Each eye of this shock absorber turns on a rubber bush, and inside the rubber a metal tube must take the clamping of the mounting bolt so that the rubber isn't crushed endways. The bracket cheeks are 21 mm apart, the eye is 17 mm wide with a 20 mm bore, and the upper bolt is an M12 tightened to 45 N m; the lower eye uses the same tube with an insert for a thinner bolt. Up to 4,000 N acts across the tube, road salt reaches it, and two per unit make 60,000 a year.

Bolt tension sets the wall. At 45 N m an M12 bolt pulls with roughly 45 / (0.2 × 0.012) = 18,800 N, all of it carried by the tube.

The bore is 12.2 mm, a close clearance on the bolt. An outside of 15 mm leaves 60 mm² of steel, so the wall sees about 310 MPa, which calls for a medium-carbon steel such as C45 in cold-drawn condition. A thicker wall would steal from the rubber, which has only 2.5 mm between the tube and the eye.

Length is 21 mm to fill the gap between the cheeks, so it stands 2 mm out of the eye on each side. Edges have 0.2 mm chamfers: enough to enter the rubber without cutting it, and small because they reduce the end faces, which already bear on the cheeks at about 440 MPa. It is turned on an automatic lathe and zinc plated.

CAD program (CadQuery, mm):

```python
"""Sleeve."""

import cadquery as cq

SLEEVE_D = 15
SLEEVE_L = 21
SLEEVE_BORE = 12.2

result = (
    cq.Workplane("XY")
    .circle(SLEEVE_D / 2)
    .circle(SLEEVE_BORE / 2)
    .extrude(SLEEVE_L / 2, both=True)
    .edges("%CIRCLE")
    .chamfer(0.2)
)
```
